- Grips a smooth floor for one of two driven wheels of a 330 g toy. The wheels also have to hold the heading of the swivelling unit that they sit in.
- Axle: 11.0 mm above the floor, with a roof 11.6 mm above the axle.
- Rim: 17.9 to 18.0 mm in diameter, 3.9 mm wide from a flange of 19.6 mm to its free end.
- Six round ribs stand on the rim, 1.2 mm in diameter, centred on a radius of 9.0 mm. They run 2.7 mm from the flange.
- Torque: 0.08 N m with the motor stalled, possibly all on one wheel.
- Weight: up to 23 N on each when a child presses on the toy.
- It must stay on without glue.
- 400,000 a year.

Grip calls for a soft material, and TPE gives it on ordinary injection machines, without curing. The axle height fixes the outside at 22 mm as moulded. Stretched over the rim, it grows to about 22.4 mm: that lifts the axle by 0.2 mm, which does no harm, and leaves 0.4 mm under the roof.

The bore is 17.5 mm, so the tyre is stretched by about 0.5 mm over the rim and holds itself on. Stretch alone could creep round at a stall, when 0.08 N m at 9 mm radius makes 9 N. So six grooves of 1.4 mm take the rim's ribs and carry that force positively. They leave 1.4 mm of rubber under the tread.

At 3.2 mm wide, the tyre covers the ribs and stays 0.7 mm inside the rim's free end. Both outer edges are rounded by 0.8 mm, which leaves a flat tread of 1.6 mm. Its width hardly changes the scrub when the wheels swing round on the spot: both are fixed on one axle, so they slide bodily, about 12 mm from the swivel's axis. The same friction holds the heading. The grooves run right through, so one core forms the whole bore.

CAD program (OpenSCAD, mm):

```openscad
// Tyre.

$fn = 192;

FIT = 0.1;  // between mouldings that only locate each other
WHEEL_R = 11;
RIM_R = 9;
TYRE_W = 3.2;
TYRE_STRETCH = 0.5;
RIM_KEYS = 6;
RIM_KEY_D = 1.2;
TYRE_FILLET = 0.8;
eps = 0.01;

module rounded_disc(r, h, fillet) {
    rotate_extrude()
        hull() {
            square([r - fillet, h]);
            for (y = [fillet, h - fillet])
                translate([r - fillet, y]) circle(fillet);
        }
}

module tyre() {
    difference() {
        rounded_disc(WHEEL_R, TYRE_W, TYRE_FILLET);
        translate([0, 0, -eps])
            cylinder(d = 2 * RIM_R - TYRE_STRETCH, h = TYRE_W + 2 * eps);
        for (i = [0 : RIM_KEYS - 1])  // grooves for the rim's ribs
            rotate([0, 0, i * 360 / RIM_KEYS])
                translate([RIM_R - FIT, 0, -eps])
                    cylinder(r = RIM_KEY_D / 2 + FIT, h = TYRE_W + 2 * eps);
    }
}

tyre();
```
